Each of the two pivots in a door closer's folding arm needs a bearing between an 11 mm steel pin and a painted steel loop, 15 mm inside and 12 mm wide. The loop swings on the pin at every passage, 500,000 times, without grease or squeak, and pushes with up to 830 N if the door is forced. It is a bent strip, open towards its arm over 93° at the elbow and 76° at the shoe, and this push presses the pin towards the opening. Steel faces above and below leave 14.4 mm along the pin. The bearing must stay in the loop while the arm is handled and fitted, and go in without tools. With two per closer, 300,000 are needed a year.

In a closed loop the push would make 830 / (11.3 × 12) = 6 MPa. At the elbow the opening leaves only 11.3 × (1 − sin 46.4°) = 3.1 mm of that width backed, so the pressure there is about 830 / (3.1 × 12) = 22 MPa. This is a third of acetal's yield strength of some 65 MPa, and comes only when the door is forced, so acetal can bear it; its dry wear under forced closing is still to be tried. The everyday load is highest as the door is opened, which takes 31 Nm with the arm pulling 245 mm from the hinge: 31 / 0.245 = 127 N. This presses the pin against the loop's closed back, at 127 / (11.3 × 12) = 0.9 MPa, which suits acetal running dry on steel. Moulding lets one piece carry both the bearing and its own fastening.

A 17 mm flange, 1 mm thick, stops it at one side of the loop and keeps steel off steel. At the other side a barb stands 0.4 mm proud. To pass a 15 mm loop, the 15.8 mm barb must lose π × 0.8 = 2.5 mm of circumference, so the wall has a 2.5 mm slit that closes as the bush is pushed in. The barb's end is tapered to start it.

Between flange and barb there are 12.2 mm for the 12 mm loop. The whole is 14 mm long and leaves 0.4 mm of end play. The bore is 11.3 mm at its narrow end and widens with the draft towards the flange, where the core is drawn.

The model, in OpenSCAD:

```openscad
// Bush.

$fn = 96;

BUSH_BORE = 11.3;
BUSH_D = 15;
BUSH_FLANGE_D = 17;
BUSH_FLANGE = 1;
BUSH_DRAFT = 0.55;  // the draft is in the bore alone
BARB = 0.4;
BARB_H = 0.8;
BARB_PLAY = 0.2;
BUSH_SLIT = 2.5;  // the bush closes its slit to snap through the loop
CLIP_W = 12;
BUSH_L = CLIP_W + BARB_PLAY + BARB_H;

r = BUSH_D / 2;
taper = (BUSH_L + BUSH_FLANGE) * tan(BUSH_DRAFT);

module bush() {
    difference() {
        rotate_extrude()
            polygon([
                [BUSH_BORE / 2 + taper, -BUSH_FLANGE],
                [BUSH_FLANGE_D / 2, -BUSH_FLANGE],
                [BUSH_FLANGE_D / 2, 0],
                [r, 0],
                [r, BUSH_L - BARB_H],
                [r + BARB, BUSH_L - BARB_H],
                [r - 0.1, BUSH_L],
                [BUSH_BORE / 2, BUSH_L]
            ]);
        translate([0, -BUSH_SLIT / 2, -3 * BUSH_L / 2])
            cube([BUSH_D, BUSH_SLIT, 3 * BUSH_L]);
    }
}

bush();
```
